A toy robot's walking drive needs a gear that also moves two followers, one on each side, in opposite phase.

Datum: the shaft's axis and the gear's mid-plane.
- Shaft: 2.0 mm steel, fixed. The gear turns on it at about 160 rpm.
- Followers: straps from 1.6 to 4.0 each side of the mid-plane, bored 7.3. Each must travel a circle of radius 1.6, half a turn from the other.
- Mating gears: 10 teeth, module 0.5, 20°, shifted out by 0.35, on centres of 10.0. The reduction is 3:1. The driving one covers 1.5 each side of the mid-plane.
- Housing walls: 4.1 each side.

Loads: 8 N from a follower, 66 mN m at peak. The legs multiply any play, so keep it small. Greased. Two per robot, 200,000 a year.

Gear and eccentrics are one piece, so their phase can't be assembled wrongly. Acetal slides well on steel and on the straps, and moulding gives the teeth and both eccentrics in one shot.

The wheel has 30 teeth, shifted in by 0.35 to keep the 10.0 centres. It is 3.0 wide and so clears each strap by 0.1. At peak the teeth carry 66/7.5 = 8.8 N, about 20 MPa at the root with a form factor of 0.3.

Each eccentric is 7.2 across for the 7.3 strap, and 1.6 off centre. On its thin side that leaves 3.6 - 1.6 - 1.05 = 0.95 of wall round the 2.1 bore. The follower's load spreads to 8/(7.2 x 2.0) = 0.6 MPa. The eccentrics end at 3.9, 0.2 from the housing, with a 0.3 chamfer to enter the strap.

A 2 mm hole cores out the thick side of each. The gate is sunk 0.5 into one end, where its stub can't rub.

The part in FreeCAD (millimetres):

```python
"""Crank gear. A wheel with an eccentric on each face, half a turn apart."""

import FreeCAD as App
import Part
from FreeCAD import Vector
from math import acos, cos, degrees, pi, radians, sin, tan

Z = Vector(0, 0, 1)
CLOSE = 0.1  # of the drive's bores, and at each thrust face; these sizes are held to 0.03, as the legs multiply their play
MODULE, WHEEL, SHIFT, BACKLASH, SHAFT_D = 0.5, 30, 0.35, 0.12, 2
THROW = 1.6
ECCENTRIC_D = 7.2
GATE_R = 4.6
GATE_SINK = 0.5
GEAR_X = 1.5
HUB_X = 3.9


def step(angle, distance, z):
    return Vector(distance * cos(radians(angle)), distance * sin(radians(angle)), z)


def peg(start, way, d, length, draft=0):
    """A round boss or pin, d across at its start, that narrows by the draft."""
    if draft:
        return Part.makeCone(d / 2, d / 2 - length * tan(radians(draft)), length, start, way)
    return Part.makeCylinder(d / 2, length, start, way)


def teeth(count, z, module=MODULE):
    """Involute teeth of 20 degrees; wheels are shifted in."""
    shift, angle, pitch = -SHIFT, radians(20), module * count / 2
    base, root, tip = pitch * cos(angle), pitch - module * (1.25 - shift), pitch + module * (min(0.9, 1 - shift / 3) + shift)

    def involute(a):
        return tan(a) - a

    def half(r):
        thickness = pi * module / 2 + 2 * shift * module * tan(angle) - BACKLASH / 2
        return degrees(thickness / (2 * pitch) + involute(angle) - involute(acos(min(base / r, 1))))

    radii = [root, pitch - 0.1 * module, tip]
    edges = []
    for k in range(count):
        start, end = [[step(360 * k / count + side * half(r), r, z) for r in radii] for side in (-1, 1)]
        following = step(360 * ((k + 1) % count) / count - half(root), root, z)
        edges += [
            Part.Arc(*start).toShape(),
            Part.LineSegment(start[-1], end[-1]).toShape(),
            Part.Arc(*end[::-1]).toShape(),
            Part.LineSegment(end[0], following).toShape(),
        ]
    return Part.Face(Part.Wire(edges))


gear = teeth(WHEEL, -GEAR_X).extrude(Z * (2 * GEAR_X))
bosses, bores = [], []
for side in (-1, 1):
    bosses.append(peg(Vector(side * THROW, 0, side * GEAR_X), Z * side, ECCENTRIC_D, HUB_X - GEAR_X - 0.3))
    bosses.append(peg(Vector(side * THROW, 0, side * (HUB_X - 0.3)), Z * side, ECCENTRIC_D, 0.3, 45))
    bores.append(peg(Vector(side * 3, 0, side * 4), Z * -side, 2, 4.2))
bores.append(peg(Vector(THROW, GATE_R / 2, HUB_X), Z * -1, 1.7, GATE_SINK, 20))
bores.append(peg(Vector(0, 0, -4), Z, SHAFT_D + CLOSE, 8))

gear = gear.multiFuse(bosses).removeSplitter()
for hole in bores:
    gear = gear.cut(hole)

result = gear
Part.show(result)
```
